- Gives a wheeled pool cleaner its grip on wet vinyl without marking the liner.
- 400,000 a year, four on each cleaner. Owners replace them by hand.
- Wheel rim: 83 mm diameter, 30 mm wide, with a lip 84.6 mm across and 1.5 mm wide at the inner face and a fine barb 24 mm from that face.
- Rolling diameter wanted: 95 to 97 mm, since the brushes' height depends on it.
- Load: about 3 N each in the water; 14 N each on land with a full load; knocks of 100 N.
- Drives both ways at 23 rpm.
- Chlorinated water and sun.

It must hold on the rim without glue, yet come off by hand. So it is an elastic ring moulded smaller than its seat: the bore is about 81 mm on an 83 mm rim, a stretch of 2 to 3%, and the rim's barb bites into it. A step at the inner edge fits over the rim's lip, and the outer edge of the bore flares over its last 2.5 mm.

Moulded at 95 mm, the tread grows to about 96.6 mm once it is stretched on, inside the range for the brushes.

TPE is soft enough for vinyl and can be injection moulded, with no curing time at this volume. The section is about 7 mm thick.

The tread has 14 recesses on each side, staggered by half a pitch so that the edges meet the floor in turn. They are only 0.8 mm deep, which lets the soft tread strip out of a mould with only two outer halves.

CAD program (build123d, mm):

```python
"""Tyre. Its bore is moulded 2% under the rim; stretched over it, the tread stands 0.8 further out."""

from build123d import *

DRAFT = 1
CUT = Mode.SUBTRACT
TYRE_D = 95
TYRE_W = 30
RIM_R, TYRE_FLARE = 41.5, 2.5
RIM_LIP = 1.5
TREAD_BLOCKS = 14


def outline(points, radius=0):
    """A polygon; a third number rounds that corner, radius rounds the others."""
    area = sum(a[0] * b[1] - b[0] * a[1] for a, b in zip(points, [*points[1:], points[0]]))
    with BuildSketch() as sketch:
        Polygon(*(p[:2] for p in (points if area > 0 else points[::-1])), align=None)
        for x, y, *r in points:
            if r := r[0] if r else radius:
                fillet(sketch.vertices().sort_by_distance((x, y, 0))[0], r)
    return sketch.face()


def prism(face, z0, z1, draft=DRAFT):
    """The face at z0, drawn to z1 and narrowing on the way."""
    solid = Solid.extrude(Pos(0, 0, z0) * face, (0, 0, z1 - z0))
    sides = [side for side in solid.faces() if abs(side.normal_at().Z) < 0.5]
    return solid.draft(sides, Plane((0, 0, z0), z_dir=(0, 0, z1 - z0)), draft) if draft else solid


def turned(profile, at=(0, 0)):
    """A profile of (radius, z) revolved about z."""
    return Pos(*at) * Solid.revolve(Plane.XZ * outline(profile), 360, Axis.Z)


r = TYRE_D / 2
with BuildPart() as tyre:
    add(turned([(RIM_R + 1.1, 0), (r - 0.7, 0, 3.5), (r, TYRE_W / 2 - 4, 100), (r, TYRE_W / 2 + 4, 100), (r - 0.7, TYRE_W, 3.5),
                (RIM_R - 0.3, TYRE_W), (RIM_R - 1.25, TYRE_W - TYRE_FLARE), (RIM_R - 0.95, RIM_LIP), (RIM_R + 1.08, RIM_LIP)]))
    # The seam round the middle of the tread
    add(turned([(r - 0.3, TYRE_W / 2), (r + 0.3, TYRE_W / 2 - 0.9), (r + 0.3, TYRE_W / 2 + 0.9)]), mode=CUT)
    for side, stagger in ((1, 0), (-1, 180 / TREAD_BLOCKS)):
        block = outline([(y, TYRE_W / 2 + side * z) for y, z in ((-5, 2.5), (-2, 2.5), (3, 9), (4.5, 16), (-2.5, 16), (-2.5, 9))])
        with PolarLocations(0, TREAD_BLOCKS, stagger):
            add(Plane.YZ * prism(block, r + 0.5, r - 0.8, 0), mode=CUT)

result = tyre.part
```
